A robot's right thigh needs a rear cover that hides motors and wiring and turns with the thigh. Datum: hip centre on the thigh's axis, z up, in mm.

- Fixing: M3 inserts at z −95, −136 and −177. On the middle line they lie 45, 42 and 37 behind the axis; at the sides, 26 out and 32 behind.
- Thigh plates: outer faces 35 to each side, 56 deep, widening to 64 at their top, z −54.5.
- A Ø63 motor lies fore and aft through the datum and reaches 44.5 behind it, its rear edge bevelled by 5. It does not turn with the thigh: the cover swings round it.
- A Ø88 motor stands above and inboard, outside the cover, its axis rising inward at 45°, its face 50 from the datum. The thigh turns up to 45° outward beneath it.
- Knee: nothing within 65 of its axis, at z −251.
- A front cover meets this one in the plane through the thigh's axis.
- A Ø5.5 lead enters from behind at z −158, 12 inboard.
- It must come off with the lead in place. Ten a year.

A curved, one-handed cover at ten a year is a case for PA12 powder printing.

The wall is 2.4 mm. The skin bulges to 66 mm behind the axis near the hip, round the fore-and-aft motor, and slims toward the knee. Its top edge is cut low on the inboard side and hollowed, so the Ø88 motor passes as the thigh turns outward. Outboard it rises to a point.

The lower edge follows a 65 mm arc round the knee. Below z −138 the sides are open over the thigh plates, and the shell clears the plates by 0.3 mm.

Nine screws hold it, three behind and three on each side, all in deep recesses over 2.5 mm seats. Above the plates there are no screws, so two tongues reach 17 mm past the seam into gaps in the front cover's edge. They only keep this cover's edges from sinking against the front one's. Upward little holds them: the outboard gap is open at the top, and above the inboard one the front cover has just a weak strip, 2 mm high at most by the seam. The front cover is cut right through there, so nothing holds the edges in or out, and one may stand proud of the other.

The lead passes through an 11 mm high notch that runs out to the inboard edge. The shell therefore slides off past the lead without unplugging it.

The part in FreeCAD (millimetres):

```python
"""Right rear shell."""

import math
import FreeCAD as App
import Part
from FreeCAD import Vector

THIGH = 251
CLEAR = {2.5: 2.9, 3: 3.4, 4: 4.5, 5: 5.5, 6: 6.6, 8: 9.0}
COUNTERBORE = {2.5: 5.0, 3: 6.0, 4: 7.5, 5: 9.0, 8: 14.0}
PRINT_GAP = 0.3  # play round a printed piece
BLOCK_W = 60
BLOCK_TOP = -54.5
THIGH_PLATE_T = 5
THIGH_PLATE_W = 56
SHELL_POST_D = 11
SHELL_EAR_D = 9
SHELL_SCREWS_Z, SHELL_SCREW_Y = (-95, -136, -177), 32
SHELL_EAR_X = 26
SHELL_SEAT = 2.5
SHELL_WALL = 2.4
THIGH_ROWS = [
    (-222, 38.5, 39, 39, 3.1), (-188, 41, 43, 43, 3.1), (-155, 44.3, 46.5, 46.5, 2.9), (-122, 47.8, 50, 50.5, 2.7),
    (-89, 51, 53, 55, 2.5), (-40, 54.6, 55.5, 61.5, 2.25), (0, 55.4, 56, 65.5, 2.2), (20, 55, 56, 66.5, 2.2),
    (49, 51, 54, 65, 2.2), (71, 44, 51.5, 59, 2.2), (90, 35, 48.5, 51, 2.2)
]
SHELL_EDGES = {-1: [(-29, 11.5, 200), (15, 81, 5)], 1: [(-33, -2, 10), (1, -4, 12), (3, 57, 40), (19, 87, 4)]}
SHELL_INNER_EDGE = [(-60, -38), (-51, -33)]
SHELL_OUTER_EDGE = [(37, 64), (60, 64)]
SHELL_KNEE_R = {-1: 61, 1: 65}  # the front (-1) and the rear shell stay so far from the knee's axis
SHELL_GAP = (-138, 25)  # the gap over each thigh plate: top, half width
LAPS = {1: (12, 74), -1: (-85, -36)}  # the tongues that join the shells, outside and inside
LAP_W, LAP_RISE = 34, 2.2
THIGH_CABLE_WAY = (12, -158)  # x and z, behind
SHELL_NOTCH = 11  # open to the side, so that the rear shell comes off past the lead


def counterbored(at, into, thread, depth, seat):
    """The tool for a counterbored screw hole that starts at a point and runs along into."""
    head = Part.makeCylinder(COUNTERBORE[thread] / 2, seat, at, into)
    return head.fuse(Part.makeCylinder(CLEAR[thread] / 2, depth, at, into))


def slab(face, way, start, end):
    """Extrudes an outline along the axis way ("x" or "y") from start to end; it is drawn in the two other axes."""
    axis, turn = {
        "x": (Vector(1, 0, 0), App.Rotation(Vector(1, 1, 1), 120)),
        "y": (Vector(0, 1, 0), App.Rotation(Vector(1, 0, 0), 90)),
    }[way]
    placed = face.transformed(App.Placement(axis * start, turn).toMatrix())
    return placed.extrude(axis * (end - start))


def block(x, y, z):
    """A box between two values of each axis."""
    return Part.makeBox(abs(x[1] - x[0]), abs(y[1] - y[0]), abs(z[1] - z[0]), Vector(min(x), min(y), min(z)))


def disc(d, x, y):
    return Part.Face(Part.Wire([Part.Circle(Vector(x, y, 0), Vector(0, 0, 1), d / 2).toShape()]))


def pad(width, height, radius, x, y):
    w, h = width / 2, height / 2
    return outline([(x - w, y - h, radius), (x + w, y - h, radius), (x + w, y + h, radius), (x - w, y + h, radius)])


def outline(points):
    """A polygon; a third number rounds that corner."""
    corners = [Vector(p[0], p[1], 0) for p in points]
    bends = []
    for i, (corner, point) in enumerate(zip(corners, points)):
        if len(point) < 3:
            bends.append([corner])
            continue
        radius = point[2]
        before = (corners[i - 1] - corner).normalize()
        after = (corners[(i + 1) % len(corners)] - corner).normalize()
        half = before.getAngle(after) / 2
        reach = radius / math.tan(half)
        middle = corner + (before + after).normalize() * (radius / math.sin(half) - radius)
        bends.append([corner + before * reach, middle, corner + after * reach])
    edges = []
    for i, bend in enumerate(bends):
        edges.append(Part.LineSegment(bends[i - 1][-1], bend[0]).toShape())
        if len(bend) == 3:
            edges.append(Part.Arc(*bend).toShape())
    return Part.Face(Part.Wire(edges))


def even(rows, count):
    """Rows at even steps, on curves that pass through the given ones and never overshoot them."""
    steps = [math.hypot(b[0] - a[0], max(abs(v - u) for u, v in zip(a[1:4], b[1:4]))) for a, b in zip(rows, rows[1:])]
    rates = [[(v - u) / h for u, v in zip(a, b)] for a, b, h in zip(rows, rows[1:], steps)]
    slopes = [
        rates[0], *([2 * p * q / (p + q) if p * q > 0 else 0 for p, q in zip(a, b)] for a, b in zip(rates, rates[1:])), rates[-1]
    ]
    out = []
    for i in range(count):
        s, k = i * sum(steps) / (count - 1), 0
        while k < len(steps) - 1 and s > steps[k]:
            s, k = s - steps[k], k + 1
        t, h = s / steps[k], steps[k]
        out.append(
            [
                (1 + 2 * t) * (1 - t) ** 2 * a + t * (1 - t) ** 2 * h * p + t * t * (3 - 2 * t) * b + t * t * (t - 1) * h * q
                for a, b, p, q in zip(rows[k], rows[k + 1], slopes[k], slopes[k + 1])
            ]
        )
    return out


def oval(fullness, angles):
    """Points of a unit superellipse: fullness 2 is a circle, 6 nearly a square."""
    rays = [(math.cos(math.radians(a)), math.sin(math.radians(a))) for a in angles]
    return [(c / r, s / r) for c, s in rays for r in [(abs(c) ** fullness + abs(s) ** fullness) ** (1 / fullness)]]


def shell_post(z):
    """How far from the thigh's axis a shell's middle screw meets the frame."""
    (z0, _, d0, *_), (z1, _, d1, *_) = next(pair for pair in zip(THIGH_ROWS, THIGH_ROWS[1:]) if pair[1][0] > z)
    return round(d0 + (d1 - d0) * (z - z0) / (z1 - z0) - 7)


def thigh_body(inset):
    """The thigh's skin, or a surface so far inside it."""
    sections = []
    for z, half_width, front, back, fullness in even(THIGH_ROWS, 22):
        points = [
            Vector((half_width - inset) * u, ((back if v > 0 else front) - inset) * v, z * (1 + inset / 300))
            for u, v in oval(fullness, range(135, 495, 15))
        ]
        curve = Part.BSplineCurve()
        curve.interpolate(Points=points, PeriodicFlag=True, Parameters=[float(i) for i in range(25)])
        sections.append(Part.Wire([curve.toShape()]))
    return Part.makeLoft(sections, True, False, False, 8)


def make_thigh_shell(way):
    """The left leg's front (-1) or rear (1) shell."""
    plates = BLOCK_W / 2 + THIGH_PLATE_T + PRINT_GAP

    laps = []
    for side, (low, high) in LAPS.items():
        grow = 2 * PRINT_GAP * (way < 0)
        laps.append(slab(pad(LAP_W + grow, high - low + grow, 6, 0, (low + high) / 2), "x", side * 30, side * 65))
    laps = Part.makeCompound(laps)

    room = thigh_body(SHELL_WALL)
    for z in SHELL_SCREWS_Z:
        room = room.cut(slab(disc(SHELL_POST_D, 0, z), "y", way * shell_post(z), way * 65))
        for side in (1, -1):
            room = room.cut(slab(disc(SHELL_EAR_D + 1, way * SHELL_SCREW_Y, z), "x", side * SHELL_EAR_X, side * 65))

    shell = thigh_body(0).cut(block((-70, 70), (way * PRINT_GAP / 2, -way * 70), (-THIGH, 100)))
    if way > 0:
        shell = shell.fuse(thigh_body(-LAP_RISE).common(laps))
    else:
        shell = shell.cut(laps)
    shell = shell.cut(room)

    # The slanted top edge, the knee's arc, the gaps over the plates, and the harness's way
    top = outline([*SHELL_INNER_EDGE, *SHELL_EDGES[way], *SHELL_OUTER_EDGE, (60, 110), (-60, 110)])
    shell = shell.cut(slab(top, "y", -70, 70))
    shell = shell.cut(slab(disc(2 * SHELL_KNEE_R[way], 0, -THIGH), "x", -70, 70))
    shell = shell.cut(slab(pad(2 * SHELL_GAP[1], 120, 8, 0, SHELL_GAP[0] - 60), "x", -70, 70))
    shell = shell.cut(
        block((-plates, plates), (-THIGH_PLATE_W / 2 - 0.3, THIGH_PLATE_W / 2 + 0.3), (-THIGH, BLOCK_TOP))
    )
    if way > 0:
        notch = pad(60, SHELL_NOTCH, 4, -THIGH_CABLE_WAY[0] - 24, THIGH_CABLE_WAY[1] + 2)
        shell = shell.cut(slab(notch, "y", 0, 70))

    for z in SHELL_SCREWS_Z:
        # frame screws
        post = shell_post(z)
        shell = shell.cut(
            counterbored(Vector(0, way * 65, z), Vector(0, -way, 0), 3, 66 - post, 65 - post - SHELL_SEAT)
        )
        # side screws
        for s in (1, -1):
            shell = shell.cut(
                counterbored(
                    Vector(s * 65, way * SHELL_SCREW_Y, z), Vector(-s, 0, 0), 3,
                    66 - SHELL_EAR_X, 65 - SHELL_EAR_X - SHELL_SEAT
                )
            )
    return shell


piece = make_thigh_shell(1)

result = piece.mirror(Vector(0, 0, 0), Vector(1, 0, 0))
Part.show(result)
```
